Design the flesh of a left artificial foot for a below-knee leg, 1,500 a year. It surrounds a rigid keel and a toe strip, and must pass for a bare foot in a sandal.

Datum: the ankle bolt's axis in the flat ankle top.
- Keel: top flush with the ankle top and left bare; from 45 mm behind the axis to a round nose 117 mm ahead; up to 54 mm wide.
- Toe strip: 46 by 3 mm, lying on the sole's joint, to 192 mm ahead.
- Sole's joint: 67 mm down to 33 mm ahead, then 91 mm at 108 mm ahead and 76.5 mm at 230 mm ahead, its corners rounded.
- Heel cushion: meets the body on a plane falling forwards at 33°, through a point 60 mm behind and 3.5 mm down.

The shoe is 300 by 105 mm inside. At push-off, under 1,200 N, the toes bend 20° ahead of the nose. Sweat and rain reach it.

The body has to bend at every step and look like skin, so I pour microcellular polyurethane round the keel and strip in a closed mould. The foam grips both without glue, and its tough skin keeps sweat out. I take 0.4 g/cm³ and Shore A 60, with a modulus near 5 MPa.

The outside is one smooth loft from the sole's edge to the ankle. Four gaps, 5 to 6 mm deep, divide the toes but leave them joined, so they bend as one pad over the strip. A fold 0.7 mm deep rings each nail. That is enough to read as a nail and still leaves the mould easily.

Foam fills the space between the keel's nose and the strip, so the strip bends over a cushion. The heel is cut off along the 33° plane for the softer cushion. The mould's parts meet flush behind the toes and along the heel, so I draw no seam there and allow one no more than 0.1 mm high. A raised bead 0.5 mm high would show in a sandal about as plainly as the nails' folds, and the body would not pass for a bare foot. The sole has such a bead round its upper edge, 1.2 mm wide, so I ask the sole's designer to bring it down to 0.1 mm as well.

The part in CadQuery (millimetres):

```python
"""Foot body."""

from math import acos, atan2, cos, hypot, pi, radians, sin, tan
import cadquery as cq

RIBS = [
    [(3, 63, -78), (3, 74, -70), (2, 79, -58), (1, 78, -42), (-1, 73, -26), (-2, 69, -14), (-2, 65, -6), (-2, 62, 0)],  # back of the heel
    [(-12, 54, -78), (-21, 63, -70), (-24, 68, -58), (-25, 67, -42), (-23, 63, -26), (-20, 59, -14), (-18, 54, -6), (-17, 52, 0)],
    [(-21, 29, -79), (-33, 32, -70), (-35, 34, -58), (-35, 35, -42), (-34, 34, -26), (-32, 32, -15), (-31, 30, -6), (-30, 29, 0)],
    [(-18, -11, -77), (-30, -10, -68), (-33, -7, -57), (-36, -3, -42), (-37, 0, -28), (-38, 2, -16), (-39, 3, -7), (-39, 3, 0)],  # inner ankle
    [(-18, -56, -82), (-30, -53, -72), (-36, -50, -63), (-39, -45, -48), (-39, -38, -33), (-37, -30, -20), (-36, -23, -8), (-35, -21, 0)],  # arch
    [(-38, -102, -104), (-50, -100, -96), (-49, -105, -80), (-44, -93, -60), (-37, -76, -42), (-34, -56, -25), (-31, -42, -10), (-30, -36, 0)],  # ball
    [(-37, -163, -96), (-46, -164, -89), (-43, -168, -74), (-37, -148, -67), (-31, -116, -56), (-27, -80, -34), (-25, -54, -11), (-24, -45, 0)],
    [(-32, -210, -90), (-40, -217, -83), (-34, -217, -62), (-26, -185, -66), (-25, -139, -62), (-21, -96, -39), (-18, -62, -10), (-17, -53, 0)],  # big toe
    [(-10, -208, -90), (-10, -219, -82), (-9, -218, -65), (-11, -188, -67), (-15, -143, -62), (-14, -99, -40), (-12, -67, -10), (-10, -59, 0)],  # first toe gap
    [(8, -206, -91), (10, -216, -83), (9, -214, -68), (7, -187, -69), (0, -142, -63), (-4, -99, -41), (-4, -69, -10), (-3, -61, 0)],
    [(19, -195, -93), (24, -202, -84), (23, -201, -70), (22, -177, -70), (15, -138, -65), (8, -96, -42), (4, -64, -11), (4, -58, 0)],
    [(30, -178, -95), (36, -183, -87), (36, -179, -74), (36, -162, -74), (31, -130, -68), (22, -90, -44), (14, -57, -11), (12, -51, 0)],  # last toe gap
    [(41, -160, -97), (51, -162, -89), (49, -161, -75), (46, -143, -74), (41, -115, -69), (31, -79, -46), (22, -49, -11), (19, -42, 0)],  # little toe
    [(43, -116, -103), (53, -115, -96), (50, -112, -79), (45, -98, -68), (40, -78, -55), (34, -56, -35), (28, -36, -10), (27, -31, 0)],
    [(33, -58, -85), (44, -57, -77), (41, -55, -66), (39, -47, -53), (37, -38, -40), (35, -28, -24), (34, -19, -8), (34, -17, 0)],
    [(27, -3, -76), (39, -3, -67), (39, -2, -57), (39, -1, -43), (37, 1, -29), (36, 2, -17), (36, 2, -7), (37, 2, 0)],  # outer ankle
    [(25, 36, -78), (36, 38, -70), (38, 38, -58), (37, 37, -42), (34, 35, -27), (30, 33, -15), (28, 30, -6), (28, 29, 0)],
    [(17, 58, -78), (25, 66, -70), (26, 70, -58), (26, 68, -42), (21, 64, -26), (17, 60, -14), (14, 55, -6), (13, 52, 0)],
]
RIM_LEVEL = len(RIBS[0]) - 1
TOE_GAPS = {8: 6, 9: 6, 10: 6, 11: 5}  # the rib that a gap follows: its depth
GAP_REACH = 7.5  # the toes round off over this width beside a gap
GAP_RUN = [(0.4, 0), (1.2, 0.25), (1.6, 0.7), (2.1, 0.9), (2.9, 1), (3.1, 0.85), (3.3, 0.4), (3.5, 0)]  # level along the rib, share of the depth
NAILS = [(-21.5, -203, 16, 17), (0.5, -208.5, 9, 8), (14, -201, 9, 8), (26.5, -189, 7.5, 8), (39.5, -168.5, 6, 7)]  # x, y, width, length
NAIL_DEPTH, NAIL_FOLD = 0.7, 1.3  # the fold round each nail
SEAM = [(-230, -76.5), (-108, -91), (-33, -67), (90, -67)]  # y, z of the sole's seam: toe, ball, arch, heel
BALL_R, ARCH_R = 90, 100
WEDGE_TOP, WEDGE_SLOPE = (60, -3.5), 33  # the heel wedge's seam: y, z at the back, and its angle
REACH = 70  # half the width of the slabs that divide the foot
KEEL_PLAN = [(0, 28, 17), (0, 0, 27), (-3, -45, 20), (-3, -110, 24)]  # x, y, radius of the circles that its outline wraps
KEEL_INSTEP = [(-37, 0), (-87, -52), (-117, -64), (-117, -80), (-97, -80), (-85, -92)]  # y, z from the top's front edge round the nose into a cove, whose foam cushions the toe strip's bend
KEEL_BLENDS = (25, 8, 10, 12)
STRIP_T, STRIP_BACK, STRIP_TIP = 3, -50, -192  # toe strip
STRIP_W, STRIP_X, STRIP_R = 46, -3, 18  # width, middle, corners at the tip
ARCH_WAY = (cq.Vector(0, *SEAM[1]) - cq.Vector(0, *SEAM[2])).normalized()  # down the straight of the seam, from arch to ball
ARCH_SLOPE = ARCH_WAY.z / ARCH_WAY.y


def blend(points, t, closed=False):
    """The place t on the cubic B-spline that the points steer; an open one ends on its first and last point."""
    if closed:
        k, padded = int(t), [points[-1], *points, *points[:2]]
    else:
        k, padded = min(int(t), len(points) - 2), [points[0] * 2 - points[1], *points, points[-1] * 2 - points[-2]]
    f = t - k
    weights = ((1 - f) ** 3, 3 * f**3 - 6 * f**2 + 4, -3 * f**3 + 3 * f**2 + 3 * f + 1, f**3)
    return sum((p * (w / 6) for p, w in zip(padded[k:], weights)), cq.Vector())


def outline(level, stations):
    """Points of the plain last's outline at one level of its ribs."""
    ring = [blend([cq.Vector(*p) for p in rib], level) for rib in RIBS]
    return [blend(ring, u, closed=True) for u in stations]


def gap_share(level):
    for (a, low), (b, high) in zip(GAP_RUN, GAP_RUN[1:]):
        if a <= level < b:
            return low + (high - low) * (level - a) / (b - a)
    return 0


def skin():
    """One loft through the last's outlines, with the gaps between the toes sunk into them."""
    beside_gaps = [gap + side * step for gap in TOE_GAPS for side in (-1, 1) for step in (0.04, 0.09, 0.16)]
    stations = sorted([k / 4 for k in range(4 * len(RIBS))] + beside_gaps + [0.12 + rib + k / 4 for rib in (7, 11) for k in (1, 2)])
    wires = []
    for level in (0.1 + k / 5 for k in range(5 * RIM_LEVEL + 1)):
        ring, above, points = outline(level, stations), outline(level + 0.01, stations), []
        for k, p in enumerate(ring):
            outward = (ring[(k + 1) % len(ring)] - ring[k - 1]).cross(above[k] - p).normalized()
            away = {gap: hypot((p - ring[stations.index(gap)]).Length, 0.5) - 0.5 for gap in TOE_GAPS}
            points.append(p - outward * (gap_share(level) * sum(depth * max(1 - away[gap] / GAP_REACH, 0) ** 2.5 for gap, depth in TOE_GAPS.items())))
        edge = cq.Edge.makeSpline(points, periodic=True, parameters=[*stations, len(RIBS)])
        wires.append(cq.Wire.assembleEdges([edge]))
    return cq.Solid.makeLoft(wires).Faces()[0]  # the side alone, without end caps


def rounded_line(path, corners, radii):
    """Draw on from the first corner to the last, with the corners between them rounded."""
    for a, b, c, r in zip(corners, corners[1:], corners[2:], radii):
        back, on = (a - b).normalized(), (c - b).normalized()
        reach = r / tan(back.getAngle(on) / 2)
        start, end = b + back * reach, b + on * reach
        path = path.lineTo(start.x, start.y).tangentArcPoint((end.x, end.y), relative=False)
    return path.lineTo(corners[-1].x, corners[-1].y)


def slab(lift, to_z):
    """All that lies between the sole's seam, or a line parallel to it, and the height to_z."""
    corners = [cq.Vector(*p) for p in SEAM]
    ways = [(b - a).normalized() for a, b in zip(corners, corners[1:])]
    normals = [cq.Vector(-w.y, w.x) for w in ways]
    shifts = [(a + b) * (1 / (1 + a.dot(b))) for a, b in zip(normals[:1] + normals, normals + normals[-1:])]
    line = [p + s * lift for p, s in zip(corners, shifts)]
    path = cq.Workplane("YZ").moveTo(line[0].x, to_z).lineTo(line[0].x, line[0].y)
    path = rounded_line(path, line, [BALL_R - lift, ARCH_R + lift])
    return path.lineTo(line[-1].x, to_z).close().extrude(REACH, both=True)


def wedge_z(y):
    return WEDGE_TOP[1] + (y - WEDGE_TOP[0]) * tan(radians(WEDGE_SLOPE))


# y where the wedge's seam meets the top of the toe strip's straight
WEDGE_NOSE = (SEAM[2][1] - SEAM[2][0] * ARCH_SLOPE + STRIP_T * hypot(1, ARCH_SLOPE) - wedge_z(0)) / (tan(radians(WEDGE_SLOPE)) - ARCH_SLOPE)


def wedge_room():
    back = SEAM[-1][0] + 10
    return (
        cq.Workplane("YZ")
        .polyline([(WEDGE_NOSE, -120), (back, -120), (back, wedge_z(back)), (WEDGE_NOSE, wedge_z(WEDGE_NOSE))])
        .close()
        .extrude(REACH + 1, both=True)
    )


def inside_skin(block):
    """The part of a block that lies inside the foot's skin."""
    pieces = block.val().split(skin()).Solids()
    return cq.Workplane(obj=min(pieces, key=lambda s: s.BoundingBox().xlen))


def nail_block(x, y, width, length, corner):
    return cq.Workplane("XY", origin=(x, y, 0)).rect(width, length).extrude(-100).edges("|Z").fillet(corner)


def foot_outside():
    """The foot body as the mould's cavity shapes it; the mould's parts meet flush, so no seam stands out."""
    upper = inside_skin(slab(0, 0))  # the whole foot above the sole
    nail_beds = upper.translate((0, 0, -NAIL_DEPTH))
    above_sole = slab(2, 0)
    foot = upper.cut(wedge_room())
    for x, y, width, length in NAILS:
        corner = 0.42 * min(width, length)
        fold = nail_block(x, y, width + NAIL_FOLD, length + NAIL_FOLD, corner + NAIL_FOLD / 2).cut(
            nail_block(x, y, width - NAIL_FOLD, length - NAIL_FOLD, corner - NAIL_FOLD / 2)
        )
        foot = foot.cut(fold.intersect(above_sole).cut(nail_beds))
    return foot


def on_circle(circle, angle):
    x, y, r = circle
    return (x + r * cos(angle), y + r * sin(angle))


def wrap(circles):
    """The outline that a cord makes round a row of circles, down one side and back up the other."""
    ring = [*circles, *circles[-2:0:-1]]
    following = ring[1:] + ring[:1]
    # the angle at which the cord leaves each circle
    angles = [
        atan2(y1 - y0, x1 - x0) + acos((r0 - r1) / hypot(x1 - x0, y1 - y0))
        for (x0, y0, r0), (x1, y1, r1) in zip(ring, following)
    ]
    path = cq.Workplane("XY").moveTo(*on_circle(ring[0], angles[0]))
    for circle, before, after in zip(following, angles, angles[1:] + angles[:1]):
        turn = (before - after + pi / 2) % (2 * pi) - pi / 2
        middle = before - turn / 2
        if turn > 0:
            path = path.lineTo(*on_circle(circle, before)).threePointArc(on_circle(circle, middle), on_circle(circle, after))
        else:  # at a waist the straights meet just outside the circle
            x, y, r = circle
            path = path.lineTo(*on_circle((x, y, r / cos(turn / 2)), middle))
    return path.close()


def keel_blank():
    """The keel: flat top, sloping instep, round nose, bed for the toe strip, and the cut-away heel that lies on the wedge."""
    front = KEEL_INSTEP[-1][0]
    side = rounded_line(cq.Workplane("YZ").moveTo(*KEEL_INSTEP[0]), [cq.Vector(*p) for p in KEEL_INSTEP], KEEL_BLENDS)
    return (
        side.lineTo(front, wedge_z(front))
        .lineTo(*WEDGE_TOP)
        .lineTo(WEDGE_TOP[0], 0)
        .close()
        .extrude(REACH, both=True)
        .cut(slab(STRIP_T, wedge_z(front) - 1))
        .intersect(wrap(KEEL_PLAN).extrude(-100))
    )


def strip_blank():
    plan = (
        cq.Workplane("XY", origin=(STRIP_X, STRIP_TIP / 2, 0))
        .rect(STRIP_W, -STRIP_TIP)
        .extrude(-120)
        .edges("|Z")
        .edges("<Y")
        .fillet(STRIP_R)
    )
    back = (STRIP_X, STRIP_BACK, SEAM[2][1] + (STRIP_BACK - SEAM[2][0]) * ARCH_SLOPE)
    behind = cq.Workplane(cq.Plane(origin=back, xDir=(1, 0, 0), normal=(ARCH_WAY * -1).toTuple())).rect(200, 200).extrude(200)
    return slab(0, 0).cut(slab(STRIP_T, 1)).intersect(plan).cut(behind)


result = foot_outside().cut(keel_blank()).cut(strip_blank())
```
